Inside a wafer pre-aligner a line camera looks straight up at the wafer's edge. Your part joins its lens and its sensor to the frame.

The datum is the lens's axis, and the plane on which the sensor's hood bears from below.

- Frame: an upright's face stands 55.5 mm from the axis. It has a level groove 1.5 mm deep and 14.1 mm high, from 0.05 mm below the plane, across its full width of 45 mm. Two 4.5 mm holes lie at mid-groove, ±14 mm across.
- Lens barrel: thread M32 x 1, its lower end 2 mm above the plane. It is turned to focus, then locked by a ring of 40 mm on your upper face.
- Hood: 54 x 40 mm, with M3 threads at ±22 mm toward and away from the upright and ±15.5 mm across. It must shift 0.75 mm each way for adjustment.

A sheet wall stands 32 mm to one side. The camera weighs about 0.18 kg. Stray light must be kept down. Temperature is 15 to 35 °C, quantity 400 a year.

Lens and sensor must keep their places to each other, so one solid block holds both: 84 x 45 x 14 mm, milled from 6061 and anodised black against stray light.

The block's end fills the groove. Two screws alone, each with 0.25 mm of play in its hole, could let it roll by 0.5 mm over 28 mm, or 1 degree. In the groove, 0.1 mm over 45 mm allows 0.13 degrees. The weight asks little: with the block's own 0.11 kg it is 9.81 x (0.18 x 57 + 0.11 x 38) = 142 N mm, and 7 mm above the lower edge the two M4 screws share 20 N. Their threads are 14 mm deep.

The M32 x 1 thread runs through the full thickness, so about 11 mm of it holds the barrel, and focus moves 1 mm a turn. Both mouths have a lead-in.

The four hood holes are 4.5 mm for M3 screws, which gives the 0.75 mm of shift each way. The two free corners are rounded to 4 mm.

CAD program (OpenSCAD, mm):

```openscad
// Camera bracket. The lens's axis is z.

$fn = 96;

PITCH = 0.7;  // M4
DEEP_TAP = 14;  // blind threads
LEAD_IN = 0.5;
BODY_L = 254;
COVER_T = 1.5;
COVER_SETBACK = 0.5;
INSIDE_X = BODY_L / 2 - COVER_SETBACK - COVER_T;
UPRIGHT_W = 45;
RIGHT_T = 16;
RIGHT_FACE_X = INSIDE_X - RIGHT_T;
OPTIC_X = 53.5;
BRACKET_T = 14;
BRACKET_LET_IN = 1.5;
BRACKET_SCREW_Y = 14;
HOOD_L = 54;
HOOD_R = 4;
HOOD_SCREWS = [44, 31];
HOOD_HOLE = 4.5;  // for M3 screws with washers: hood and sensor slide 0.75 each way, to set the row of pixels in the lens's image
BARREL_THREAD = 32;

reach = RIGHT_FACE_X + BRACKET_LET_IN - OPTIC_X;
eps = 0.01;

// The four corners of a rectangular pattern.
module corners(pitches) {
    for (j = [-1, 1], i = [-1, 1])
        translate([i * pitches[0] / 2, j * pitches[1] / 2, 0])
            children();
}

// A hole down from z = 0.
module bore(d, depth) {
    translate([0, 0, -depth])
        cylinder(d = d, h = depth + eps);
}

// A through bore with a lead-in at both ends.
module seat(d, depth) {
    r = d / 2;
    rotate_extrude()
        polygon([
            [0, -depth - eps],
            [r + LEAD_IN + eps, -depth - eps],
            [r, -depth + LEAD_IN],
            [r, -LEAD_IN],
            [r + LEAD_IN + eps, eps],
            [0, eps]
        ]);
}

// A blind thread, drilled three pitches deeper.
module tap(d, depth, pitch) {
    bore(d, depth);
    bore(d - pitch, depth + 3 * pitch);
}

// The plate's outline, rounded at the hood's end.
module outline() {
    hull() {
        for (s = [-1, 1])
            translate([-HOOD_L / 2 + HOOD_R, s * (UPRIGHT_W / 2 - HOOD_R)])
                circle(HOOD_R);
        translate([0, -UPRIGHT_W / 2])
            square([reach, UPRIGHT_W]);
    }
}

module bracket() {
    difference() {
        linear_extrude(BRACKET_T)
            outline();

        translate([0, 0, BRACKET_T]) {
            seat(BARREL_THREAD, BRACKET_T);  // M32 x 1, for focus
            corners(HOOD_SCREWS)
                bore(HOOD_HOLE, BRACKET_T + eps);
        }

        for (s = [-1, 1])
            translate([reach, s * BRACKET_SCREW_Y, BRACKET_T / 2])
                rotate([0, 90, 0])
                    tap(4, DEEP_TAP, PITCH);
    }
}

bracket();
```
